Where the two panels of a folding bus ramp meet, wheels must cross an 11 mm wide gap in the deck, centred on the joint. The panels fold underside to underside, so the deck opens by half a turn at the top, and a single wheel about 30 mm wide can bring 1300 N. From the joint line, flush rivets lie 20 mm away on both panels, those on the outer panel at 27 mm from the centre line and every 54 mm from there; the grit sheets leave bare deck for 38 mm on the inner panel and 35 mm on the outer, and the flat deck is 846 mm wide. It is used outdoors in salt and wet, with 800 needed a year.

Because the deck opens at the top, the plate can be fixed to one panel only. It is screwed to the outer panel and lies loose on the inner one, so it lifts away as the ramp folds.

The gap sets the thickness. A 1300 N wheel over 11 mm gives 3.6 N m; on a strip 30 mm wide and 2 mm thick that is 179 MPa, below the yield of 304 stainless at about 210. A 1.5 mm plate would reach 318 MPa and take a set.

The plate is 71 mm long: 37 mm over the inner panel and 34 mm over the outer. That covers both rivet rows and leaves 1 mm to each grit sheet. It spans the full 846 mm of flat deck. Eight 5.5 mm holes for M5 screws, 108 mm apart, fall midway between rivets. It is cut flat, with R2 corners.

The part in CadQuery (millimetres):

```python
"""Transition plate.

x runs outward from the ramp's main hinge pin, so the joint line is at x = 714; y is from the centre line, z from the middle of the plate's thickness.
"""

import cadquery as cq

CLEAR = {4: 4.5, 5: 5.5, 6: 6.6}
PLATE_R = 9
INNER = 432
FLAT = INNER - PLATE_R
JOINT = 714
BRIDGE = (677, 748)
BRIDGE_T = 2
RIVET_PITCH = 54
CENTRE_ROW = 20
ROW_15 = [(i - (15 - 1) / 2) * RIVET_PITCH for i in range(15)]
BRIDGE_SCREWS = [(JOINT + CENTRE_ROW, y) for y in ROW_15[::2]]

result = (
    cq.Workplane("XY")
    .center(sum(BRIDGE) / 2, 0)
    .rect(BRIDGE[1] - BRIDGE[0], 2 * FLAT)
    .extrude(BRIDGE_T / 2, both=True)
    .edges("|Z")
    .fillet(2)
    .cut(
        cq.Workplane("XY")
        .pushPoints(BRIDGE_SCREWS)
        .circle(CLEAR[5] / 2)
        .extrude(BRIDGE_T, both=True)
    )
)
```
